Two motor capacitors stand upright beside the motor in a hoist and need a carrier on the frame plate.
- Capacitors: 40 mm across, 92 high, 130 g; and 50 mm across, 100 high, 200 g. Each has an M8 stud, 12 mm long, in the middle of its foot, and terminals on top.
- Plate: vertical, with two M6 threads 32 mm apart on a level line, driven from the motor's side.
- Room, from the midpoint between those threads: 46 mm down, 88 up, 40 toward the motor, 80 away from it and 150 out from the plate.
- In that room, from the same midpoint: two M10 nuts on 20 mm washers, 42 mm away from the motor, one 30 down and one 72 up, whose studs stand 12.5 out from the plate; two 18 mm cable holes in the plate, 62 mm away from the motor, one 1 up and one 41 up; and the lower edge of a 12 mm earth terminal, whose screw is 22 mm away from the motor and 89 up and stands 5 out from the plate.
- The capacitors may not touch each other or the screw heads.
- The hoist jolts as it starts and stops. The space is closed and dry.
- 3,000 a year.

The capacitors stand one behind the other, so the shelf need be little wider than the larger one. That makes an L: a shelf 56 mm wide and 130 mm long, and a foot 36 mm high against the plate. It clears the nearer M10 nut's washer by 5 mm.

The foot points up, beside the capacitors, which keeps the space under the shelf free for their nuts. The shelf's underside is 24 mm below the screws. The taller capacitor then ends 79 mm above them, inside the 88 allowed.

The stud holes are 45 and 98 mm from the plate. This leaves 8 mm between the capacitors and 22 mm between the first and the foot, enough for the screw heads. The bracket must be screwed on before the capacitors are fitted.

Their weight bends the shelf with only 0.25 N m, about 3 MPa in 3 mm steel, so jolts do no harm. It is S355, laser cut, bent once with a 3 mm inside radius and zinc plated.

The model, in CadQuery:

```python
"""Capacitor bracket.

The origin is at the plate, level with the shelf's underside, 24 mm below the midpoint between the screws.
Z points up and -Y out from the plate.
"""

import cadquery as cq

BRACKET = (56, 130, 36, 3)
BRACKET_SCREWS = [(-16, 24), (16, 24)]
RUN_CAPACITOR, START_CAPACITOR = (40, 92, 45), (50, 100, 98)  # diameter, height, place on the bracket
CLEARANCE = {3: 3.4, 4: 4.5, 6: 6.6, 8: 9}

width, reach, foot, t = BRACKET

# a strip bent to an L with an inside radius of t
bracket = (
    cq.Workplane("YZ")
    .moveTo(-reach, 0)
    .lineTo(-2 * t, 0)
    .tangentArcPoint((0, 2 * t), relative=False)
    .lineTo(0, foot)
    .lineTo(-t, foot)
    .lineTo(-t, 2 * t)
    .tangentArcPoint((-2 * t, t), relative=False)
    .lineTo(-reach, t)
    .close()
    .extrude(width / 2, both=True)
)

capacitor_holes = (
    cq.Workplane("XY")
    .pushPoints([(0, -RUN_CAPACITOR[2]), (0, -START_CAPACITOR[2])])
    .circle(CLEARANCE[8] / 2)
    .extrude(t)
)
screw_holes = (
    cq.Workplane("XZ")
    .pushPoints(BRACKET_SCREWS)
    .circle(CLEARANCE[6] / 2)
    .extrude(t)
)

result = bracket.cut(capacitor_holes).cut(screw_holes)
```
